Behind the inlet of a pool cleaner, a pair of flaps lies on the floor between the rear tires and keeps the suction in. Please design the flap; both are the same, 120,000 a year.

Each hangs on a bar of 4 diameter and 49 length, 20.5 above the floor and centred 25.5 from the cleaner's middle. A 2.6 plate comes down to the bar over the outer 11.3 at each end, leaning 19° toward the inlet as it rises; the rest of the bar is bare.

The tires' inner faces stand 49.5 from the middle, and a lifted flap swings in between them. It rests by its own weight, should lift at least 40° over obstacles and sink at least 8° into a dip. The cleaner mostly drives forward but backs up on one side in turns. Owners must be able to swap the flap without tools.

Width is set by the tires. From a bar at 25.5 there are 24 to the tire, so I make the flap 45.6 wide and keep 1.2 clear. At 50 it would rub when lifted.

In profile, a 2.6 wall slopes from the bar to the floor, touches it with a rounded sole, and curls up again 30 behind the bar. Driving forward, the slope leads over an edge. When that side backs up, the curl leads. It stands about 18 high, but the flap rides up only while an edge's push passes above the bar. The push goes through the centre of the lower bend, 20.8 behind the bar and 10.2 below it, so it may lean 64° from upright. With the bend's outer radius of 10.3, that allows an edge of 5.7. A friction of 0.2 tilts the push by another 11° at the edge itself, which leaves about 3.3. A higher edge presses the flap down, and it digs in, so the curl as drawn fails over obstacles when backing. It must become one sweep of 20.5 outer radius, centred 13 behind the bar and level with it, with a steeper slope down to it. With the same friction, the push then passes above the bar up to 60° round the sweep, which is an edge of 10. The flap still reaches 33.5 from the bar, as now.

The flap snaps on with a C-shaped clip, 1.5 thick, whose lips reach 0.35 over the bar. Acetal gives the spring and runs wet. A heel and cut-outs at both ends meet the plate above the bar and stop the flap 10° down and 45° up.

It is moulded along the hinge, parted in the middle. A side core forms a slot of 26 × 2.5 across the slope.

The model, in FreeCAD:

```python
"""Inner rear skirt."""

import math

import FreeCAD as App
import Part
from FreeCAD import Vector

DRAFT = 0.6  # degrees
FAR = 160  # cuts and side cores run out to here
HINGE_Z = 54.5
SKIRT_W = 50
INNER_SKIRT_W = 45.6
HANGER_W = 26
SKIRT_T = 2.6
BAR_D = 4
KNUCKLE_R = 3.6
HEEL_L = 8
LIP_CATCH = 0.35
BEND_Z = -3.8
SKIRT_BAR = (10.5, -34)
INNER_TIP, INNER_SLOT = (30, -2), (5, 7.5)  # from that bar
SKIRT_MOUTH = 95
SKIRT_LIFT = (-10, 45)

XY = App.Placement()
YZ = App.Placement(Vector(0, 0, 0), App.Rotation(Vector(1, 1, 1), 120))


def outline(points, grow=0.0, z=0.0):
    """The closed line through corners (u, v) or (u, v, radius), moved outward by grow."""
    flat = [Vector(p[0], p[1], z) for p in points]
    way = 1 if sum(a.cross(b).z for a, b in zip(flat, flat[1:] + flat[:1])) > 0 else -1
    found = []
    for k, point in enumerate(points):
        come = (flat[k] - flat[k - 1]).normalize()
        go = (flat[(k + 1) % len(flat)] - flat[k]).normalize()
        normals = Vector(come.y + go.y, -come.x - go.x, 0) * way
        at = flat[k] + normals * (grow / (1 + come.dot(go)))
        turn = math.atan2(come.cross(go).z, come.dot(go))
        radius = point[2] + grow * (way if turn > 0 else -way) if len(point) > 2 and point[2] else 0
        if radius <= 0:
            found.append((at, None, at))
            continue
        inward, reach = (go - come).normalize(), radius * math.tan(abs(turn) / 2)
        middle = at + inward * (radius / math.cos(turn / 2) - radius)
        found.append((at - come * reach, middle, at + go * reach))

    edges = []
    for (start, middle, end), after in zip(found, found[1:] + found[:1]):
        if middle is not None:
            edges.append(Part.Arc(start, middle, end).toShape())
        if (after[0] - end).Length > 1e-6:
            edges.append(Part.makeLine(end, after[0]))
    return Part.Wire(edges)


def drafted(points, start, end, plane=XY, angle=DRAFT):
    """An extrusion that is true to size at start and narrows toward end."""
    less = -abs(end - start) * math.tan(math.radians(angle))
    solid = Part.makeLoft([outline(points, 0, start), outline(points, less, end)], True, True)
    solid.Placement = plane
    return solid


def peg(radius, length, angle):
    """A round along x, true to size at the middle of the part, that narrows by angle."""
    end_radius = radius - length * math.tan(math.radians(angle))
    return Part.makeCone(radius, end_radius, length, Vector(0, 0, 0), Vector(1, 0, 0))


def strip(points, thickness):
    """The outline of a bent wall along a middle line of (u, v, radius) corners."""
    flat, sides = [Vector(p[0], p[1], 0) for p in points], ([], [])
    for k, point in enumerate(points):
        come = (flat[max(k, 1)] - flat[max(k, 1) - 1]).normalize()
        go = (flat[k + 1] - flat[k]).normalize() if k + 1 < len(flat) else come
        shift = Vector(-come.y - go.y, come.x + go.x, 0) * (thickness / 2 / (1 + come.dot(go)))
        bend = 1 if come.cross(go).z > 0 else -1
        for side, way in zip(sides, (1, -1)):
            at = flat[k] + shift * way
            radius = point[2] - way * bend * thickness / 2 if len(point) > 2 else thickness * 0.3
            side.append((at.x, at.y, radius))
    return sides[0] + sides[1][::-1]


def swung(points, angle):
    """Corners, turned about the origin."""
    c, s = math.cos(angle), math.sin(angle)
    return [(p[0] * c - p[1] * s, p[0] * s + p[1] * c, *p[2:]) for p in points]


def clip_bore(diameter, toward):
    """The bore of a C-shaped clip, and its mouth with a lead-in."""
    gap = diameter / 2 - LIP_CATCH
    lips = [(gap, 0), (gap, diameter / 2 + 0.3), (gap + 1.5, diameter + 2)]
    lips += [(-u, v) for u, v in reversed(lips)]
    lips = swung(lips, math.radians(toward - 90))
    bore = peg(diameter / 2 + 0.1, SKIRT_W / 2 + 1, -DRAFT)
    return bore.fuse(drafted(lips, 0, SKIRT_W / 2 + 1, YZ, -DRAFT))


def skirt(line, width):
    """A bent flap that clips on its bracket's bar, about that bar. Its heel and the cups at its ends stop it on the bracket."""
    down, up = (math.atan2(BEND_Z - SKIRT_BAR[1], -SKIRT_BAR[0]) - math.radians(lift) for lift in SKIRT_LIFT)
    face = SKIRT_T / 2
    cup = swung([(0, face), (2 * HEEL_L, face)], down) + swung([(2 * HEEL_L, -face), (0, -face)], up)
    heel = swung([(-0.5, face), (HEEL_L, face, 0.8), (HEEL_L, face + 2, 1), (-0.5, KNUCKLE_R - 0.2)], down)

    # the right half, then its twin on the left
    half = drafted(strip([(-1, 2 - KNUCKLE_R), *line], SKIRT_T), 0, width / 2, YZ)
    half = half.fuse(peg(KNUCKLE_R, width / 2, DRAFT))
    half = half.fuse(drafted(heel, 0, width / 2, YZ))
    half = half.cut(drafted(cup, HANGER_W / 2, width / 2 + 1, YZ, -DRAFT))
    half = half.cut(clip_bore(BAR_D, SKIRT_MOUTH))
    return half.fuse(half.mirror(Vector(0, 0, 0), Vector(1, 0, 0))).removeSplitter()


def skirt_slot():
    u, (near, far) = HANGER_W / 2, INNER_SLOT
    return drafted([(-u, near), (u, near), (u, far), (-u, far)], -6, -FAR, angle=-DRAFT)


sole = SKIRT_T / 2 - HINGE_Z - SKIRT_BAR[1]
part = skirt([(INNER_TIP[0] / 2, sole, 9), (INNER_TIP[0] - 0.5, sole, 9), INNER_TIP], INNER_SKIRT_W)

result = part.cut(skirt_slot()).removeSplitter()
Part.show(result)
```
